This piece closes the underside of a quadcopter's hollow front arm once the leads lie inside. The arm is glass-filled nylon. Datum: the hinge axis at the root's underside, x along the arm, z up, in mm.

The arm has a rebate 9.5 wide and 1.2 deep. It runs level to x 7.4, falls 2.8 by x 100.5, then runs level to a round pod, Ø25, centred at x 114. At the hinge the root's hollow is Ø11.8, and the arm's own sleeve begins at z 2.2.

A steel hinge barrel, Ø6.6, stands through the root. Its lug, 2 wide and 2.2 high, reaches 4.8 from the axis toward +x and passes on 0.2 N m. A rubber grommet, 3 thick, sits at x 22 and mustn't creep along the arm.

A hard landing pushes up with 27 N at x 121. Nothing may hang below the arm. Outdoor use, dry. We fit two per aircraft, 60,000 a year.

An arm open below is only a channel; joined firmly along both edges, this strip makes it a tube. I mould it in the arm's own PA6-GF30, so the two can be welded. Along the rebate its lower 0.8 mm is 0.2 mm too wide on each side, and that edge melts into a shear joint.

At the hinge the strip grows into a ring of 11.6 mm, 2.2 mm high. Six narrow ribs in its bore grip the barrel with 0.04 mm of interference, so the fit stays light. The torque goes through a slot for the lug instead: 200 N mm at 4.05 mm is 49 N, or 15 MPa on the lug's 1.5 × 2.2 mm flank.

Two ribs, 3.4 mm apart and 1 mm high, keep the grommet in place. The far end is cut to a 25.2 mm circle and follows the pod with 0.1 mm of gap.

The part in build123d (millimetres):

```python
"""Front arm cover."""

import functools
import math
from build123d import *

WALL = 1.2
FRONT_L = 114
FRONT_DROP = 2.8
ROOT_D = 13.8
POD_D = 25
COVER_W = 9.5
GROMMET_X = 22
GROMMET_T = 3
SHEAR, SHEAR_H = 0.2, 0.8  # a cover's shear joint: interference a side, and depth
BARREL_D = 6.6
BARREL_BORE = 5.5
LUG_W = 2
LUG_R = 4.8
BARREL_GRIP = 0.04
CRUSH_RIBS, CRUSH_ANGLE, CRUSH_H = 6, 14, 0.1  # in the barrel's seat: count, degrees wide, height
RING_H = 2.2
Y = Plane.XZ
SIDES = (1, -1)


def outline(corners, z=0.0, inset=0.0):
    """A closed wire through anticlockwise corners (x, y, radius), moved in by inset."""
    points, ends = [Vector(x, y, z) for x, y, _ in corners], []
    for k, corner in enumerate(points):
        u, v = (corner - points[k - 1]).normalized(), (points[(k + 1) % len(points)] - corner).normalized()
        turn = math.atan2(u.cross(v).Z, u.dot(v))
        tip = corner + Vector(-u.Y - v.Y, u.X + v.X) * (inset / (1 + u.dot(v)))
        radius = corners[k][2] and max(corners[k][2] - inset * math.copysign(1, turn), 0.2)
        run = radius * math.tan(abs(turn) / 2)
        crown = tip + (v - u).normalized() * (radius / math.cos(turn / 2) - radius) if radius else None
        ends.append((tip - u * run, crown, tip + v * run))
    edges = []
    for k, (start, crown, end) in enumerate(ends):
        edges += [Edge.make_three_point_arc(start, crown, end)] if crown is not None else []
        edges.append(Edge.make_line(end, ends[(k + 1) % len(ends)][0]))
    return Wire(edges)


def oblong(x0, x1, y0, y1, r=0.0):
    (x0, x1), (y0, y1) = sorted((x0, x1)), sorted((y0, y1))
    return [(x0, y0, r), (x1, y0, r), (x1, y1, r), (x0, y1, r)]


def ruled(*wires):
    return Solid.make_loft(list(wires), ruled=True)


def slab(corners, *levels):
    """A ruled body through one outline at levels (z, inset)."""
    return ruled(*(outline(corners, z, inset) for z, inset in levels))


def prism(corners, z0, z1, slope=0.0, inset=0.0):
    """An extrusion from z0 that narrows toward z1 by slope."""
    return slab(corners, (z0, inset), (z1, inset + slope * abs(z1 - z0)))


def block(x0, x1, y0, y1, z0, z1, r=0.0, slope=0.0):
    return prism(oblong(x0, x1, y0, y1, r), z0, z1, slope)


def post(x, y, z0, z1, d, slope=0.0):
    """A round pin, d across at z0, that narrows toward z1 by slope."""
    at, length = Plane((x, y, z0), (1, 0, 0), (0, 0, z1 - z0)), abs(z1 - z0)
    return Solid.make_cone(d / 2, d / 2 - slope * length, length, at) if slope else Solid.make_cylinder(d / 2, length, at)


def sector(r0, r1, angle, z0, z1):
    """Part of a ring, angle to each side of +x."""
    face = Face(Wire.make_polygon([(r0, 0, z0), (r1, 0, z0), (r1, 0, z1), (r0, 0, z1)]))
    return Solid.revolve(face, 2 * angle, Axis.Z).rotate(Axis.Z, -angle)


def cut(*solids):
    add(list(solids), mode=Mode.SUBTRACT)


def arm_stations(length, drop):
    return [(0, 0), (ROOT_D / 2 + 0.5, 0), (length - POD_D / 2 - 1, -drop), (length - 6, -drop)]


def cover_band(length, drop, z0, z1, width=COVER_W):
    """A strip that follows the beam's underside."""
    stations = [*arm_stations(length, drop)[:3], (length, -drop)]
    return Y * prism([(x, z + z0, 0) for x, z in stations] + [(x, z + z1, 0) for x, z in reversed(stations)], -width / 2, width / 2)


def barrel_seat(z0, z1):
    """Its ribs grip the hinge's barrel lightly, so that the fit doesn't split the ring; the lug carries the torque."""
    bore, pitch = BARREL_D - BARREL_GRIP, 360 / CRUSH_RIBS
    return [post(0, 0, z0, z1, bore), *(sector(1, bore / 2 + CRUSH_H, (pitch - CRUSH_ANGLE) / 2, z0, z1).rotate(Axis.Z, k * pitch) for k in range(CRUSH_RIBS))]


def barrel_lug(play=0.0):
    return block(BARREL_BORE / 2 + 0.2, LUG_R + play, -LUG_W / 2, LUG_W / 2, 0, RING_H)


def arm_cover(length, drop, pod_d):
    """Welded into the beam's rebate once the leads lie in it, it makes a tube of it. Its ring holds the hinge's barrel by the lug, and two ribs keep the grommet in place."""
    with BuildPart() as cover:
        add([cover_band(length, drop, 0, WALL), post(0, 0, 0, RING_H, ROOT_D - 2.2)])
        add(cover_band(length, drop, 0, SHEAR_H, COVER_W + 2 * SHEAR) & block(ROOT_D / 2 - 2, length, -9, 9, -20, 5))  # these edges melt into the rebate
        ribs = [GROMMET_X + side * (GROMMET_T / 2 + 0.7) for side in SIDES]
        add([cover_band(length, drop, WALL / 2, WALL + 1, COVER_W - 2.5) & block(x - 0.5, x + 0.5, -9, 9, -20, 5) for x in ribs])
        cut(post(length, 0, -20, 5, pod_d), *barrel_seat(-1, RING_H + 1), post(0, 0, -0.1, 0.4, BARREL_D + 0.8, 1), barrel_lug(0.1))
    return cover.part


@functools.cache
def make_front_arm_cover():
    return arm_cover(FRONT_L, FRONT_DROP, POD_D + 0.2)


result = make_front_arm_cover()
```
